One housing in each of 400 indoor axes a year holds a ball screw's drive end against 1,170 N either way. In mm from its foot (z), the screw's plane (y) and its face toward the slider (x), it takes two 12 × 28 × 8 bearings at z 48, clamped by a retainer whose 28 spigot enters 3 and whose four M4 lie on a 36 circle; bed screws, M6 at x 6, y ±17 and x 17, y ±7, with 4 mm dowels at x 17, y ±19.5; and a drive plate at x 24, M5 at y ±24, z 23 and 60, with 4 mm dowels at y ±24, z 41.5. The bed's ledges, 61 apart, rise beside the foot to z 8.5; its walls end at z 49, with 84 clear between their lips, and a later lid rests at z 73 with M4 at x 12, y ±12.5.

Thrust 48 mm above the foot tips the block with 1,170 × 0.048 = 56 N m. With 8 kN in each of the four M6, the 24 mm deep foot begins to lift near 32 kN × 3.5 mm = 112 N m, so there is a factor of two.

It is milled from 6061-T6 plate. The bearing bore is 28.01 mm and 19 mm deep: 3 mm for the spigot and 16 mm for the pair. Behind it a 22 mm way leaves a shoulder 3 mm wide and 5 mm thick. At that thickness the thrust shears it by only 1,170 / (π × 28 × 5) = 2.7 MPa.

The stem is 60 mm wide and fits between the bed's ledges with 0.5 mm a side. Above z 50 it spreads into arms that pass over the walls with 1 mm of air, so only the foot bears. Plate dowels are pressed in here; the foot's holes slip over pins in the bed.

The model, in build123d:

```python
"""Bearing housing. z = 0 is the bed's underside, 13 mm below the foot, from which the brief measures."""

from dataclasses import dataclass
from math import cos, radians, sin
from build123d import *

SCREW_Z = 61
BLOCK_T = 24
FLOOR_Z = 13  # the milled floor under the blocks
FOOT_ROWS = ((6, 34), (17, 14))
FOOT_DOWEL_X, FOOT_DOWEL_PITCH = 17, 39
FIXED_BEARING = (12, 28, 8)  # 7001: bore, outside, width
SPIGOT_IN = 3
FIXED_SEAT_L = SPIGOT_IN + 2 * FIXED_BEARING[2]
BLOCK_TOP, BLOCK_TOP_Y = 86, 18
SHOULDER_Y, SHOULDER_Z, SHOULDER_SLOPE = 31, 84, 30
ARM_Y, ARM_Z = (45.5, 43.5), (63, 76)  # at the arm's underside and top
STEM_Y = 30
FACE_HOLE_Y, FACE_HOLE_Z = 24, (36, 73)
LID_HOLE_Y, LID_HOLE_X = 12.5, (8, 12)  # for the lid: on the like block at the screw's other end, on this housing
SHAFT_WAY_D = 22
RETAINER_CIRCLE = 36
PITCH = {2: 0.4, 3: 0.5, 4: 0.7, 5: 0.8, 6: 1}
DOWEL_L = 12
DOWEL_TIGHT = 3.98
DOWEL_SLIP = 4.02
REAM_STOCK = 0.2
EDGE, LEAD_IN = 0.3, 0.5  # at small holes; at bores and spigots
RIGHT = (1, 0, 0)
LEFT = (-1, 0, 0)
UP = (0, 0, 1)
DOWN = (0, 0, -1)


@dataclass(frozen=True)
class Holes:
    """Like holes in one face. depth: of the thread or reamed length, or the wall if they go through. sink: counterbore, across and deep."""

    name: str
    mouths: list
    into: tuple
    d: float
    depth: float
    kind: str = "drill"
    through: bool = True
    sink: tuple = (0, 0)

    @property
    def drill_d(self):
        return {"tap": round(self.d - PITCH.get(self.d, 0), 1), "ream": round(self.d) - REAM_STOCK, "drill": self.d}[self.kind]

    @property
    def drill_depth(self):
        return self.depth + (0 if self.through else 3 * PITCH[self.d] if self.kind == "tap" else 1)

    def section(self):
        """Half the section, as radius and depth."""
        r, (sink_d, sink_depth) = self.d / 2, self.sink
        if sink_d:
            mouth = [(sink_d / 2, 0), (sink_d / 2, sink_depth), (r, sink_depth)]
        else:
            mouth = [(r, 0)] if self.kind == "drill" else [(r + EDGE, 0), (r, EDGE)]
        core = self.drill_d / 2
        end = [(0, self.depth)] if self.through else [(core, self.depth), (core, self.drill_depth), (0, self.drill_depth + 0.6 * core)]
        return [(0, 0), *mouth, (r, self.depth), *end]

    def seats(self, place=Location(), lift=0):
        """Where the screws' heads bear once the piece stands at place, each with z out of its hole."""
        way = Vector(self.into)
        return [place * Location(Plane(Vector(p) + way * (self.sink[1] - lift), z_dir=-way)) for p in self.mouths]

    def threads(self):
        return [thread(self.d, p, tuple(Vector(p) + Vector(self.into) * self.depth)) for p in self.mouths]


def tapped(name, mouths, into, d, depth, through=False, sink=(0, 0)):
    return Holes(name, mouths, into, d, depth, "tap", through, sink)


def reamed(name, mouths, into, d, depth=DOWEL_L / 2):
    return Holes(name, mouths, into, d, depth + (d == DOWEL_SLIP), "ream", False)


def thread(d, start, end, male=False, pitch=None):
    return {"male": male, "d": d, "pitch": pitch or PITCH[d], "from": list(start), "to": list(end)}


def pair(pitch, middle=0):
    return (middle - pitch / 2, middle + pitch / 2)


def circle(d, angles, u=0, v=0):
    return [(u + d / 2 * cos(radians(a)), v + d / 2 * sin(radians(a))) for a in angles]


def on_x(x, points):
    return [(x, y, z) for y, z in points]


def on_z(z, points):
    return [(x, y, z) for x, y in points]


def both_sides(half):
    """A whole outline from the corners of its right half, listed upward."""
    return half + [(-u, *rest) for u, *rest in reversed(half)]


def outline(corners):
    """A face through corners (u, v) or (u, v, radius)."""
    with BuildSketch() as face:
        with BuildLine():
            Polyline([c[:2] for c in corners], close=True)
        make_face()
        for r in {c[2] for c in corners if len(c) > 2 and c[2]}:
            spots = [Vector(c[:2]) for c in corners if len(c) > 2 and c[2] == r]
            fillet([v for v in face.vertices() if any((Vector(v) - s).length < 1e-4 for s in spots)], r)
    return face.sketch


def turned(section):
    """A solid of revolution about z through (radius, z)."""
    with BuildPart() as solid:
        revolve(Plane.XZ * outline(section), Axis.Z)
    return solid.part


def drill(*groups):
    """Cuts the holes in the piece that is being built."""
    for holes in groups:
        tool = turned(holes.section())
        with Locations(*(Plane(p, z_dir=holes.into) for p in holes.mouths)):
            add(tool, mode=Mode.SUBTRACT)


FOOT_SCREWS = [(x, y) for x, pitch in FOOT_ROWS for y in pair(pitch)]
FOOT_DOWELS = [(FOOT_DOWEL_X, y) for y in pair(FOOT_DOWEL_PITCH)]
FACE_SCREWS = [(y, z) for y in pair(2 * FACE_HOLE_Y) for z in FACE_HOLE_Z]
FACE_DOWELS = [(y, sum(FACE_HOLE_Z) / 2) for y in pair(2 * FACE_HOLE_Y)]
RETAINER_SCREWS = circle(RETAINER_CIRCLE, (0, 90, 180, 270))
BLOCK_FEET = tapped("foot screws", on_z(FLOOR_Z, FOOT_SCREWS), UP, 6, 12)
BLOCK_DOWELS = reamed("foot dowels", on_z(FLOOR_Z, FOOT_DOWELS), UP, DOWEL_SLIP)
END_BLOCK_LID, HOUSING_LID = (tapped("top cover screws", [(x, y, BLOCK_TOP) for y in pair(2 * LID_HOLE_Y)], DOWN, 4, 7) for x in LID_HOLE_X)
HOUSING_RETAINER = tapped("retainer screws", [(0, y, SCREW_Z + z) for y, z in RETAINER_SCREWS], RIGHT, 4, 8)
HOUSING_PLATE = tapped("plate screws", on_x(BLOCK_T, FACE_SCREWS), LEFT, 5, 12)
HOUSING_DOWELS = reamed("plate dowels", on_x(BLOCK_T, FACE_DOWELS), LEFT, DOWEL_TIGHT)
SLOPE_FOOT_Y = SHOULDER_Y + (SHOULDER_Z - ARM_Z[1]) * sin(radians(SHOULDER_SLOPE)) / cos(radians(SHOULDER_SLOPE))
BLOCK_CORNERS = both_sides([(STEM_Y, FLOOR_Z), (STEM_Y, ARM_Z[0]), (ARM_Y[0], ARM_Z[0]), (ARM_Y[1], ARM_Z[1]), (SLOPE_FOOT_Y, ARM_Z[1]),
                            (SHOULDER_Y, SHOULDER_Z), (BLOCK_TOP_Y, SHOULDER_Z), (BLOCK_TOP_Y, BLOCK_TOP)])
FIXED_SEAT_D = FIXED_BEARING[1] + 0.01
seat_d = FIXED_SEAT_D
seat_l = FIXED_SEAT_L
holes = (HOUSING_LID, HOUSING_RETAINER, HOUSING_PLATE, HOUSING_DOWELS)

r, way = seat_d / 2, SHAFT_WAY_D / 2
bore = turned([(0, 0), (r + LEAD_IN, 0), (r, LEAD_IN), (r, seat_l), (way, seat_l), (way, BLOCK_T), (0, BLOCK_T)])
with BuildPart() as block:
    extrude(Plane.YZ * outline(BLOCK_CORNERS), BLOCK_T, dir=RIGHT)
    with Locations(Plane((0, 0, SCREW_Z), z_dir=RIGHT)):
        add(bore, mode=Mode.SUBTRACT)
    drill(BLOCK_FEET, BLOCK_DOWELS, *holes)

result = block.part
```
